A worm reducer with its motor, brake and clutch, about 60 kg, stands over the beam of a coil lifter. Its output shaft points down to a chain wheel. Something must carry it there. Datum: the shaft's axis, at the beam's top.

- The reducer's seat is 166 mm up. It has a spigot of 130, 4 deep, and four M12 screws that come down through the housing at ±100 along the beam, and at −40 and +70 across it.
- Below the seat hang a clutch 127 in diameter and its fittings, down to 118 under the seat.
- The chain leaves along the beam, 105 above it, and pulls with up to 5.5 kN. It must be tensioned by shifting the drive at least 5 mm each way.
- The beam has M12 threads at ±50 along and ±185 across.
- The cover is 434 wide inside.
- 25 a year.

The clutch and chain need an open tunnel along the beam, so the stand is a hat: a top, two upright legs and two feet. It is laser-cut from 12 mm S235 and bent four times, with no welding or machining of seats. The legs stand 250 apart between their middles, which leaves about 55 mm on each side of the clutch. Over the feet it is 410 wide and fits the cover.

The legs are 240 long in the direction of the chain, so they meet its pull edge-on, where they are stiff.

The top has a 130.6 hole for the spigot and four M12 threads, as long as the screws are thick. Slots of 28 × 14 in the feet let the drive move at least 7 mm each way on its M12 screws. Four such screws, clamped at about 40 kN each, hold 24 kN by friction at 0.15, against 5.5.

The model, in OpenSCAD:

```openscad
// Drive stand.

$fn = 192;
eps = 0.01;

STAND_L = 240;
STAND_T = 12;
STAND_R = 20;
STAND_H = 166;
STAND_LEG_Y = 125;
STAND_FOOT_Y = 205;
STAND_BOLTS = [for (x = [-50, 50], y = [-185, 185]) [x, y]];
STAND_SLOT = [28, 14];  // to tension the chain
REDUCER_SPIGOT_D = 130;
STAND_HOLE_D = REDUCER_SPIGOT_D + 0.6;
REDUCER_BOLTS = [for (x = [-100, 100], y = [-40, 70]) [x, y]];

module hole(d, depth) {
    translate([0, 0, -depth - eps])
        cylinder(d = d, h = depth + 2 * eps);
}

// A symmetric outline from its right half.
function mirrored(half) = concat(
    half,
    [for (i = [len(half) - 1 : -1 : 0]) if (half[i][0] != 0) [-half[i][0], half[i][1]]]
);

// The area under a line from right to left, with its bends rounded.
// It reaches past the level ends of the line.
module under_line(points, r) {
    reach = 4 * r;
    first = points[0];
    last = points[len(points) - 1];
    offset(r = r) offset(delta = -r)
        offset(r = -r) offset(delta = r)
            polygon(concat(
                [first + [reach, -reach], first + [reach, 0]],
                points,
                [last + [-reach, 0], last + [-reach, -reach]]
            ));
}

// The section of a strip that is bent along its middle line.
module bent_strip(points, t, radius) {
    right = points[0][0];
    left = points[len(points) - 1][0];
    top = max([for (p = points) p[1]]);
    intersection() {
        difference() {
            offset(delta = t / 2) under_line(points, radius + t / 2);
            offset(delta = -t / 2) under_line(points, radius + t / 2);
        }
        translate([left, -t])
            square([right - left, top + 3 * t]);
    }
}

module slot_overall(length, width) {
    hull()
        for (side = [-1, 1])
            translate([side * (length - width) / 2, 0])
                circle(d = width);
}

STAND_LINE = mirrored([
    [STAND_FOOT_Y, STAND_T / 2],
    [STAND_LEG_Y, STAND_T / 2],
    [STAND_LEG_Y, STAND_H - STAND_T / 2]
]);

module stand() {
    difference() {
        rotate([90, 0, 90])
            linear_extrude(height = STAND_L, center = true)
                bent_strip(STAND_LINE, STAND_T, STAND_R);
        translate([0, 0, STAND_H]) {
            hole(STAND_HOLE_D, STAND_T);
            for (p = REDUCER_BOLTS)
                translate(p) hole(12, STAND_T);
        }
        for (p = STAND_BOLTS)
            translate([p[0], p[1], -eps])
                linear_extrude(height = STAND_T + 2 * eps)
                    slot_overall(STAND_SLOT[0], STAND_SLOT[1]);
    }
}

stand();
```
